Twelve teeth of a servo motor's stator are needle-wound, one coil each. At both ends of every tooth the wire must turn over the steel without touching it.

- Tooth: 6 wide, from radius 24.4 to 32.9, pitch 30°; the bore's radius is 23. A 1.9 hole lies on its centre line at radius 33.3.
- Slot linings, 0.25 thick, stand 2.8 out of the steel along both flanks and need holding.
- The coil lies between radius 25.1 and 32.6. It builds up 2.3 at the inner end and 4.3 at the outer.
- A needle 1.8 wide passes between neighbouring teeth. After winding, a wedge 3.6 wide is pushed in from one end along each slot, just behind its mouth.
- The motor's end shields begin 10.7 above the steel.
- Winding tension on the wire; then varnish, and about 126 °C in service.
- The yearly need is 480,000.

A foot, 5.9 wide and 2.9 high, stands between the two linings. On it lies a saddle 6.5 wide, which covers the tooth and both films and so keeps the films from creeping out. The saddle's upper edges are rounded at 1.4, so the wire bends gently; its top is 4.4 above the steel.

Two cheeks hold the coil in. The inner one is 6.9 high and the outer 8.9, each 0.2 above the wire beside it. The inner cheek is only 8.8 wide, which leaves about 4.0 between neighbours for the needle and then for the wedge, which has 0.2 a side. The outer one is 14 wide and 1.8 thick, since more wire leans on it.

A 1.8 peg in the stack's hole locates the piece until the coil and the varnish hold it.

Glass-filled nylon is moulded in one shot, parted at the top of the foot. The foot is cored from below, which avoids a thick lump that would sink.

The part in build123d (millimetres):

```python
"""Tooth insulator."""

from math import radians, tan
from build123d import *

TOOTH_W = 6
PEG_R = 33.3
PEG_D = 1.8
PEG_L = 2.5
FILM = 0.25
LINER_LAP = 2.8
WINDOW_R, FOOT_H, SADDLE_R = (25.1, 32.6), LINER_LAP + 0.1, 1.4
SADDLE_H = FOOT_H + SADDLE_R + 0.1
CHEEKS = [(1.3, 8.8, 6.9), (1.8, 14, 8.9)]  # thickness, width and height, at the bore and at the yoke


def drafted(r, low, high, draft, at=(0, 0), mode=Mode.ADD):
    """A round boss or core of radius r at low that narrows toward high (widens, with a negative draft)."""
    far = r - abs(high - low) * tan(radians(draft))
    add(Solid.make_cone(r, far, abs(high - low), Plane((at[0], at[1], low), z_dir=(0, 0, high - low))), mode=mode)


(inner, outer), first, last = WINDOW_R, CHEEKS[0][0], CHEEKS[1][0]
with BuildPart() as insulator:
    with BuildSketch(Plane.YZ.offset(inner - 0.5)) as saddle:
        with Locations((0, FOOT_H)):
            Trapezoid(TOOTH_W + 2 * FILM, SADDLE_H - FOOT_H, 88, align=(Align.CENTER, Align.MIN))
        fillet(saddle.vertices().group_by(Axis.Y)[-1], SADDLE_R)
    extrude(amount=outer - inner + 1)
    for middle, (thick, wide, high) in zip((inner - first / 2, outer + last / 2), CHEEKS):
        with BuildSketch(Plane.XY.offset(FOOT_H)):
            with Locations((middle, 0)):
                RectangleRounded(thick, wide, 0.4)
        extrude(amount=high - FOOT_H, taper=1)
    with BuildSketch(Plane.XY.offset(FOOT_H)):  # the foot stands between the liners' ends, and the saddle keeps them in place
        with Locations((inner - first, 0)):
            RectangleRounded(outer - inner + first + last, TOOTH_W - 0.1, 0.4, align=(Align.MIN, Align.CENTER))
    extrude(amount=-FOOT_H, taper=1)
    with BuildSketch():  # cored from below
        with Locations((inner, 0)):
            RectangleRounded(outer - inner - 0.6, TOOTH_W - 2.8, 0.6, align=(Align.MIN, Align.CENTER))
    extrude(amount=FOOT_H, taper=2, mode=Mode.SUBTRACT)
    drafted(PEG_D / 2, 0, -PEG_L, 1, (PEG_R, 0))

result = insulator.part
```
